- Under a 43.5 g indoor drone, this piece holds the battery and closes the space below the circuit board.
- Datum: the plane of four post ends, at (±21, 0) and (0, ±14.3) mm. Each post is 2.8 mm across with a 1.15 mm pilot hole for a 1.4 x 4 mm thread-forming screw, head 2.5 x 0.8 mm.
- Round each post a rubber grommet, 5 mm across, must be pressed up to the datum.
- Keep the first 1.8 mm below the datum free elsewhere, for board parts and leads.
- Battery: 47 x 17 x 7 mm, 12 g, long side along x; it slides out along x by hand.
- Two endless silicone bands, 4.4 mm wide and 0.7 mm thick when stretched, go round tray and battery and pull 3.7 N a leg.
- Two 1.6 mm battery leads pass down from the board near (0, 11); their solder joints must not take the pull.
- With the battery out, a finger tool reaches the board's middle, 8 x 15 mm.
- Crash load: 13 N sideways. 60,000 a year.

The battery needs a flat face to be pulled against, sides to stop it and open ends to slide through. That makes a shallow channel, injection moulded in PP with 0.8 mm walls and parted in the floor.

The walls stand 17.6 mm apart and 4 mm deep. A 13 N knock at mid-height, 2.4 mm from the floor's middle, gives 31 N mm. The 23 mm of floor beside the middle window carries it at about 13 MPa; PP yields near 30.

Four bosses rise 2.5 mm from the floor to the post ends and press the grommets. The screw heads sink into seats 2.3 mm deep, clear of the battery, and 3 mm of thread enters each post. Ears reach out to the two posts beside the battery, with gussets to the walls.

Small lugs on each side of a band stop it creeping. Where the bands cross over the floor, they take 0.7 mm of the bosses' 2.5 mm and leave the 1.8 mm asked below the datum. Bosses of 2.1 mm would leave 1.4 mm there, 0.4 mm too little. The taller bosses hang the battery 0.4 mm lower, where the brief sets no limit. The leads bend through a 5 x 2 mm slot in one ear, which takes their pull. A 9 x 17 mm window opens the board's middle.

CAD program (CadQuery, mm):

```python
"""Battery tray, z up. The datum, the plane of the post ends, lies at z = 10.6."""

import math
import cadquery as cq

WALL = 0.8
FAR = 70  # beyond every piece
MOTOR_SCREW_HOLE = 1.6
POST_X = 21
POST_Y = 14.3
POSTS = ((POST_X, 0), (0, POST_Y), (-POST_X, 0), (0, -POST_Y))
BOARD_Z = 11.7
GROMMET_LIP = 1.1
POST_END_Z = BOARD_Z - GROMMET_LIP
TRAY_Z, TRAY_HALF_L, TRAY_INSIDE, TRAY_END_R = 7.3, 23.6, 17.6, 7.5  # the floor lies low enough for 1.8 free between datum and bands
TRAY_WALL_H, TRAY_WALL_HALF_L, TRAY_EAR_Y, TRAY_EAR_X, TRAY_EAR_R = 4, 16.4, 19.6, 9.6, 2.8
TRAY_BOSS_D, TRAY_SEAT_D, TRAY_SEAT_DEPTH = 4.4, 2.8, 2.3
TRAY_WINDOW, TRAY_END_WINDOW, TRAY_END_WINDOW_X = (9, 17), (5.6, 9), 15.9
TRAY_LEAD_SLOT, TRAY_LEAD_Y, TRAY_GUSSET_X, TRAY_GUSSET_L = (5, 2), 10.7, 4.8, 3
TRAY_SCALLOP_R, TRAY_SCALLOP_DEPTH = 2.4, 1.6
TRAY_PIN_MARKS, TRAY_PIN_D = ((8.4, 6.6), (18.8, 6.2)), 2.8
BAND_X = 12.8
BAND_W = 4.4
LUG_W, LUG_L = 1, 1.1  # a lug on each side of a band keeps it in place


def tan(angle):
    return math.tan(math.radians(angle))


def rounded_plate(length, width, radius, x=0, y=0):
    """A plate as thick as the floor, at the floor's height."""
    return (
        cq.Workplane("XY", origin=(x, y, TRAY_Z))
        .rect(length, width)
        .extrude(WALL)
        .edges("|Z")
        .fillet(radius)
    )


inside, low = TRAY_INSIDE / 2, TRAY_Z - TRAY_WALL_H
lean = TRAY_WALL_H * tan(0.6)

# floor with the band lugs
part = rounded_plate(2 * TRAY_HALF_L, TRAY_INSIDE + 2 * WALL, TRAY_END_R)
lug_offset = (BAND_W + LUG_W + 0.3) / 2
for band in (BAND_X, -BAND_X):
    for x in (band - lug_offset, band + lug_offset):
        part = part.union(rounded_plate(LUG_W, TRAY_INSIDE + 2 * (WALL + LUG_L), 0.3, x))

# ear, wall and gussets of one side
ear = (
    cq.Workplane("XY", origin=(0, 0, TRAY_Z))
    .polyline([(-TRAY_EAR_X, 9), (TRAY_EAR_X, 9), (0, TRAY_EAR_Y)])
    .close()
    .extrude(WALL)
    .edges("|Z and >Y")
    .fillet(TRAY_EAR_R)
)

section = [(inside - 0.05, TRAY_Z), (inside + lean - 0.05, low), (inside + WALL - lean, low), (inside + WALL, TRAY_Z)]
ends = [(-TRAY_WALL_HALF_L + 0.3, TRAY_Z), (-TRAY_WALL_HALF_L + 0.6, low), (TRAY_WALL_HALF_L - 0.6, low), (TRAY_WALL_HALF_L - 0.3, TRAY_Z)]
wall_ends = cq.Workplane("XZ").polyline(ends).close().extrude(-FAR).edges("|Y and <Z").fillet(0.8)
scallop = (
    cq.Workplane("XZ", origin=(0, 0, low + TRAY_SCALLOP_DEPTH - TRAY_SCALLOP_R))
    .circle(TRAY_SCALLOP_R)
    .extrude(-FAR)
)
wall = (
    cq.Workplane("YZ", origin=(-TRAY_HALF_L, 0, 0))
    .polyline(section)
    .close()
    .extrude(2 * TRAY_HALF_L)
    .intersect(wall_ends)
    .cut(scallop)
)

root = inside + WALL / 2
gusset = [(root, TRAY_Z), (root, TRAY_Z - 2.9), (root + 2.3, TRAY_Z - 2.7), (root + TRAY_GUSSET_L + 0.4, TRAY_Z)]
pieces = [ear, wall]
for x in (TRAY_GUSSET_X, -TRAY_GUSSET_X):
    pieces.append(
        cq.Workplane("YZ", origin=(x - WALL / 2, 0, 0))
        .polyline(gusset)
        .close()
        .extrude(WALL)
        .edges("|X")
        .edges(">>Y[-2]")
        .fillet(2.4)
    )
for piece in pieces:
    part = part.union(piece).union(piece.mirror("XZ"))

# posts
posts = (
    cq.Workplane("XY", origin=(0, 0, TRAY_Z + WALL))
    .pushPoints(POSTS)
    .circle(TRAY_BOSS_D / 2 + 0.05)
    .extrude(POST_END_Z - TRAY_Z - WALL, taper=1)
)
part = part.union(posts)

# windows and lead slot
part = part.cut(rounded_plate(*TRAY_WINDOW, 0.8))
for x in (TRAY_END_WINDOW_X, -TRAY_END_WINDOW_X):
    part = part.cut(rounded_plate(*TRAY_END_WINDOW, 0.9, x))
part = part.cut(rounded_plate(*TRAY_LEAD_SLOT, 0.6, 0, TRAY_LEAD_Y))

# pin marks
pin_marks = (
    cq.Workplane("XY", origin=(0, 0, TRAY_Z))
    .pushPoints([(sx * x, sy * y) for x, y in TRAY_PIN_MARKS for sx in (1, -1) for sy in (1, -1)])
    .circle(TRAY_PIN_D / 2)
    .extrude(0.05)
)
part = part.cut(pin_marks)

# screw holes, with their seats open to the underside
underside = cq.Workplane(cq.Plane(origin=(0, 0, TRAY_Z), xDir=(1, 0, 0), normal=(0, 0, -1)))
result = (
    part.copyWorkplane(underside)
    .pushPoints(POSTS)
    .cboreHole(MOTOR_SCREW_HOLE, TRAY_SEAT_D, TRAY_SEAT_DEPTH, 5)
)
```
